A dredger's slurry pump needs 60 impellers a year, each to give about 2.5 bar at 2,200 r/min, clockwise seen from above, with up to 64 N m. It hangs on an upright 25 mm shaft with an 8 mm key, between a shoulder above and, 46 mm lower, a 42 mm washer with a nut. A face seal with a 38 mm foot stands on its upper end. Counted down from the shoulder, the volute's roof lies 4 mm above it, and the floor lies 79.65 mm below with a 100 mm inlet. The volute's tongue is 125 mm from the axis. Sludge with stones up to 24 mm must pass. The foundry pours iron and steel but no high-chrome iron.

Stones and grit ask for few, thick vanes and a hard material. Since high-chrome iron isn't to be had, I cast the impeller in 42CrMo4 and harden it.

At 200 mm the rim runs at 23 m/s, and v²/2g is 27 m, about the head wanted. The rim stays 25 mm from the tongue, just more than a stone.

Four curved vanes, 12 mm thick at their roots, hang from a 10 mm shroud and are open below, so nothing can lodge in a closed channel. About 38 mm stays free between neighbours. They end 1.65 mm above the floor.

The mould parts at the shroud: the vanes have 2 degrees of draft and 3 mm fillets at their roots. The hub is 46 mm long and 60 mm across at the top, where the seal stands.

The bore is turned, broached for its key and ground after hardening. Balancing comes last, to G6.3, by grinding the shroud's back, where no slurry is driven.

The part in build123d (millimetres):

```python
"""Impeller."""

from math import cos, radians, sin
from build123d import *

def polar(radius, angle):
    return Vector(radius * cos(radians(angle)), radius * sin(radians(angle)))


KEYS = {25: (8, 7, 4, 3.3), 35: (10, 8, 5, 3.3)}  # DIN 6885 by shaft: width, height, depth in shaft and hub
CAST_R = 3
HUB_BOTTOM = 300
HUB_TOP = 346
IMPELLER_D, VANES, VANE_BOTTOM, SHROUD, SHROUD_T = 200, 4, 268, 332, 10


def half_section(*corners):
    """The half section of a turned piece: corners (diameter, z), or (diameter, z, chamfer)."""
    points, spots = [], [Vector(c[0] / 2, 0, c[1]) for c in corners]
    for k, (corner, spot) in enumerate(zip(corners, spots)):
        near = (spots[k - 1], spots[(k + 1) % len(spots)])
        points += [spot + (other - spot).normalized() * corner[2] for other in near] if len(corner) > 2 else [spot]
    return Face(Wire.make_polygon(points))


def keyway(d):
    """A DIN 6885 way on the +x side of a hub's bore."""
    width, _, _, depth = KEYS[d]
    return Face(Wire.make_polygon([(0, -width / 2), (d / 2 + depth, -width / 2), (d / 2 + depth, width / 2), (0, width / 2)]))


def impeller_casting(stock=0):
    """z = 0 on the face of the shroud; the vanes and the hub hang from it."""
    with BuildPart() as piece:
        revolve(half_section((0, HUB_BOTTOM - SHROUD - stock), (44, HUB_BOTTOM - SHROUD - stock), (47, -6), (60, 0), (IMPELLER_D + 2 * stock, 0), (IMPELLER_D + 2 * stock - stock / 4, SHROUD_T),
                             (64, SHROUD_T), (60, HUB_TOP - SHROUD + stock), (0, HUB_TOP - SHROUD + stock)), Axis.Z)
        start, end = polar(44, 0), polar(IMPELLER_D / 2 - 8, 75)
        for k in range(VANES):
            with BuildSketch(Plane.XY.rotated((0, 0, 360 / VANES * k))):
                SlotArc(Edge.make_three_point_arc(start, polar(71, 34), end), 12)
            extrude(amount=VANE_BOTTOM - SHROUD - stock, taper=2)
        shroud = piece.faces().filter_by(Plane.XY).filter_by_position(Axis.Z, -0.1, 0.1)[0]
        fillet([edge for wire in shroud.inner_wires() if len(wire.edges()) > 1 for edge in wire.edges()], CAST_R)
    return piece.part


with BuildPart() as piece:
    add(impeller_casting())
    Hole(25 / 2)
    extrude(keyway(25), 50, both=True, mode=Mode.SUBTRACT)

result = piece.part
```
